Greased planetary gears sit inside a motor's rotor cup. Something standing still must keep their 2.5 g of grease out of the motor.

All stations run rearward from the rear ends of the fixed ring gear's teeth.

- Ring gear: 53 mm bore from 0 to 2.0 mm; the tooth ends form a shoulder from 49.8 mm diameter outward.
- Planet carrier: 46 mm across, its rear face at 1.3 mm, turning at up to 563 rpm.
- Rotor floor at 2.6 mm, inside a cup of 57.6 mm bore, turning at up to 2,958 rpm.
- A 15 mm sleeve on the rotor passes through the middle.
- No drag on the rotor.
- 1,500 a year.

There are 1.3 mm between two turning faces, and the shield has to stand between them. Its disc is 0.5 mm thick, from 1.7 to 2.2 mm, which leaves 0.4 mm on either side.

A rubbing lip would drag on the fast sleeve. The hole is therefore 15.3 mm, a gap seal of 0.15 mm all round. It holds back grease but would not stop oil.

A rim, 52.9 mm outside and 51 mm inside, reaches forward from the disc to the tooth ends. It sets the disc's station and stiffens it, and it gives the sealant a 2 mm long seat in the ring's bore. The carrier turns inside it with 2.5 mm to spare.

The shield carries no load, so light aluminium 6061-T6 will do. It is turned on the end of a bar and parted off.

The model, in FreeCAD:

```python
"""Grease shield. It stands still, and shuts the gears off from the motor but for a gap seal round the sun sleeve.

The part's z = 0 is the disc's rear face, 2.2 mm behind the tooth ends, and z runs forward.
A size that ends in _AT is measured forward from the actuator's rear face, which puts the tooth ends at 21.
"""

import math
import FreeCAD as App
import Part
from FreeCAD import Vector

EDGE = 0.3
END_PLAY = 0.1
SHIELD_AT, SHIELD_T, SHIELD_RIM_BORE, SHIELD_GAP, SUN_SLEEVE_D = 18.8, 0.5, 51, 0.15, 15
RING1_TEETH_AT = 21
RING1_BORE = 53


def chamfered(points):
    """The corners of a closed half section; (r, z, c) has a chamfer of c."""
    corners = []
    for k, (r, z, *chamfer_size) in enumerate(points):
        if not chamfer_size:
            corners.append((r, z))
            continue
        for other in (points[k - 1], points[(k + 1) % len(points)]):
            share = chamfer_size[0] / math.dist((r, z), other[:2])
            corners.append((r + (other[0] - r) * share, z + (other[1] - z) * share))
    return corners


def half_section(points, origin=0):
    corners = [Vector(r, 0, z - origin) for r, z in chamfered(points)]
    return Part.Face(Part.makePolygon(corners + corners[:1]))


SHIELD_SECTION = [
    (SUN_SLEEVE_D / 2 + SHIELD_GAP, SHIELD_AT), ((RING1_BORE - END_PLAY) / 2, SHIELD_AT), ((RING1_BORE - END_PLAY) / 2, RING1_TEETH_AT, EDGE),
    (SHIELD_RIM_BORE / 2, RING1_TEETH_AT), (SHIELD_RIM_BORE / 2, SHIELD_AT + SHIELD_T), (SUN_SLEEVE_D / 2 + SHIELD_GAP, SHIELD_AT + SHIELD_T)]

shield = half_section(SHIELD_SECTION, SHIELD_AT).revolve(Vector(0, 0, 0), Vector(0, 0, 1), 360)

result = shield
Part.show(result)
```
